- Closes the thumb-side end of the finger joint in a child's prosthetic hand. It keeps two pins from working out endwise and makes them turn with the fingers.
- Datum: the knuckle shaft's axis, with the first direction toward the finger pin.
- Knuckle shaft: 5 mm, at 0, 0. Finger pin: 4 mm, at 12, 0. Both end flush with the finger's flat side and have M2.5 threads.
- Finger root, nylon: an M2.5 thread 6.3 mm deep, at 6.4, 5.9.
- Screws: M2.5 × 8 with 5 mm heads.
- Load: the shaft drags in its bushes with about 0.06 N m.
- A cosmetic glove slides over the outside.
- 150 a year, and the workshop removes it to change fingers.

Three screw points make a triangle, and the plate is no larger than they need. It is milled from 6061 and anodised, light enough for the end of a child's hand.

The corners are rounded at 3 mm about each hole. After the 0.4 mm chamfer a flat of 2.6 mm radius remains, just enough for the 5 mm head. The chamfer runs round the outer edge so that the glove does not catch.

The holes are 2.7 mm. The pins' own bores in the finger set their positions, and the play lets all three screws start. The plate then holds by clamping. The 0.06 N m of drag, taken at the third screw 8.7 mm from the shaft, is only about 7 N. At 2.5 mm thick the plate leaves 5.5 mm of each screw in its thread.

The part in build123d (millimetres):

```python
"""Triangular plate."""

import math
from build123d import *

LEVER = 12
TRIANGLE_T, TRIANGLE_R, TRIANGLE_EDGE, TRIANGLE_SCREW = 2.5, 3, 0.4, (6.4, 5.9)


def polar(length, angle, start=(0, 0)):
    return (start[0] + length * math.cos(math.radians(angle)), start[1] + length * math.sin(math.radians(angle)))


def heading(a, b):
    return math.degrees(math.atan2(b[1] - a[1], b[0] - a[0]))


def belt(*wheels):
    """The face inside a belt that runs anticlockwise round wheels (x, y, r). One of negative r presses in from outside."""
    runs = []
    for (*a, ra), (*b, rb) in zip(wheels, wheels[1:] + wheels[:1]):
        out = heading(a, b) - math.degrees(math.acos(round((ra - rb) / math.dist(a, b), 9)))
        runs.append((polar(ra, out, a), polar(rb, out, b), out))
    edges = []
    for (_, start, before), (end, onward, after), (*centre, r) in zip(runs[-1:] + runs, runs, wheels):
        wrap = (after - before) % 360 if r > 0 else -((before - after) % 360)
        if math.dist(start, end) > 1e-4:
            edges.append(Edge.make_three_point_arc(start, polar(r, before + wrap / 2, centre), end))
        if math.dist(end, onward) > 1e-4:
            edges.append(Edge.make_line(end, onward))
    return Face(Wire(edges))


CUT = Mode.SUBTRACT


def layer(sketch, z0, z1, mode=Mode.ADD, on=Plane.XY):
    extrude(on.offset(z0) * sketch, amount=z1 - z0, dir=on.z_dir, mode=mode)


def spun(profile, at=(0, 0), mode=Mode.ADD, on=Plane.XY):
    """A turned shape of corners (diameter, z), about an axis through at."""
    side = Plane(origin=on.from_local_coords(at), x_dir=on.x_dir, z_dir=-on.y_dir)
    revolve(Face(Wire.make_polygon([side.from_local_coords((d / 2, z)) for d, z in profile])), Axis(side.origin, on.z_dir), mode=mode)


def hole(d, at, mouth, end, lead=0, point=0, on=Plane.XY):
    """A hole from mouth to end, with a 45 degree lead-in or countersink, and the point of a drill of that diameter."""
    way = math.copysign(1, end - mouth)
    start = [(d + 2 * lead, mouth), (d, mouth + way * lead)] if lead else [(d, mouth)]
    floor = [(point, end)] if 0 < point < d else []
    spun([(0, mouth), *start, (d, end), *floor, (0, end + way * 0.3 * point)], at, CUT, on)


CLEAR = {1.6: 1.8, 2: 2.2, 2.5: 2.7, 3: 3.2}
TRIANGLE_HOLES = ((0, 0), (LEVER, 0), TRIANGLE_SCREW)

with BuildPart() as plate:
    layer(belt(*((*at, TRIANGLE_R) for at in TRIANGLE_HOLES)), 0, TRIANGLE_T)
    chamfer(plate.faces().sort_by(Axis.Z)[-1].edges(), TRIANGLE_EDGE)
    for at in TRIANGLE_HOLES:
        hole(CLEAR[2.5], at, 0, TRIANGLE_T)

result = plate.part
```
